The key locks a magnetic lifter's lever at ON. Along the lever, measure from the hinge; across it, from the lever's centre line.

It sits on a sliding rod, on a flat 20.2 mm long centred at 40 mm, 3 mm off the centre line. An M3 × 16 screw at 33.5 mm holds it, with 6 mm of thread in the rod. It comes out through a slot in the 16 mm tube, 7.2 mm wide, from 22 to 50 mm, whose round ends are its stops. A button moves it 8 mm inward, and a spring under the rod moves it back.

The fixed lock pin is 10 mm across. Its tip is 9 mm off the centre line. At ON its axis is at 41.5 mm, 9.3 mm behind the lever, and a flat on it faces the key at 8.3 mm. The key must hold 890 N there, pass freely when pressed, and ride over the pin unpressed on the way to ON. Fixed screw heads pass 16 mm off the centre line, between 44 and 53 mm from the hinge. Greased; 3,000 a year.

Sliding contact under 890 N calls for a hard part: 42CrMo4, milled, then hardened to 48 HRC, zinc plated and baked.

The foot is 7 mm wide and 20 mm long with round ends. It slides in the slot with 0.2 mm of play and meets the slot's ends squarely. Outside the tube it widens into a nose 15 mm wide, which puts its square back 0.8 mm from the pin's flat. The nose reaches out to 42 mm, for 5.4 mm of contact along the lever. At 10 mm tall the key overlaps the pin's tip by 4 mm and stays 3 mm clear of the fixed screw heads. The head of its own screw takes up those 3 mm, but ends at 36.3 mm, short of the fixed heads at 44 mm.

Pressed, the nose ends at 34 mm and clears the pin by 2.7 mm. Its leading side is a 22° ramp, so the pin pushes the key inward on the way to ON.

The inside corners where the nose meets the foot have 0.5 mm radii, because sharp ones could crack in hardening.

The part in CadQuery (millimetres):

```python
"""Safety key. Along x, standing on z = 0. x = 0 is 40 mm from the lever's hinge, and z = 0 is the rod's flat, 3 mm off the lever's centre line. The foot runs in the lever's slot, and the nose lies just outside the tube."""

from math import radians, tan
import cadquery as cq

LEVER_D = 16
ROD_FLAT = 3
KEY_AT = 40
KEY_L = 20
KEY_W = 7
KEY_TOP = 13
KEY_SCREW_AT = -6.5
NOSE_FROM, NOSE_TO, NOSE_W = 29, 42, 15  # its back bears on the lock pin's flat over 5.4
RAMP_ANGLE, RAMP_LAND, KEY_ROOT = 22, 0.5, 0.5  # ramp, slot, rod and spring are greased
CLEAR_M3 = 3.4


def nose_outline():
    """Clockwise in the key's x and y: the square back, the tip, and the ramp that leads toward ON."""
    start, tip, y = NOSE_FROM - KEY_AT, NOSE_TO - KEY_AT, NOSE_W / 2
    return [(start, y), (tip, y), (tip, y - RAMP_LAND), (tip - (NOSE_W - RAMP_LAND) * tan(radians(RAMP_ANGLE)), -y), (start, -y)]


skin, tall = LEVER_D / 2 - ROD_FLAT, KEY_TOP - ROD_FLAT
start, _, tip, toe, _ = nose_outline()
neck = skin + KEY_ROOT
step = skin - KEY_ROOT

foot = cq.Workplane("XY").slot2D(KEY_L, KEY_W).extrude(tall)
nose = cq.Workplane("XY", origin=(0, 0, neck)).rect(-2 * start[0], NOSE_W).extrude(tall - neck)
root = cq.selectors.BoxSelector(
    (-KEY_L, -KEY_W, neck - 0.1), (KEY_L, KEY_W, neck + 0.1), boundingbox=True
)
key = foot.union(nose).edges(root).fillet(KEY_ROOT)

ahead = (
    cq.Workplane("XY", origin=(0, 0, step))
    .polyline([toe, (KEY_L, toe[1]), (KEY_L, start[1]), (tip[0], start[1]), tip])
    .close()
    .extrude(tall)
)
ramp_foot = ((tip[0] + toe[0]) / 2, (tip[1] + toe[1]) / 2, step)
key = key.cut(ahead).edges(cq.selectors.NearestToPointSelector(ramp_foot)).fillet(KEY_ROOT)

screw = cq.Workplane("XY").center(KEY_SCREW_AT, 0).circle(CLEAR_M3 / 2).extrude(tall)
result = key.cut(screw)
```
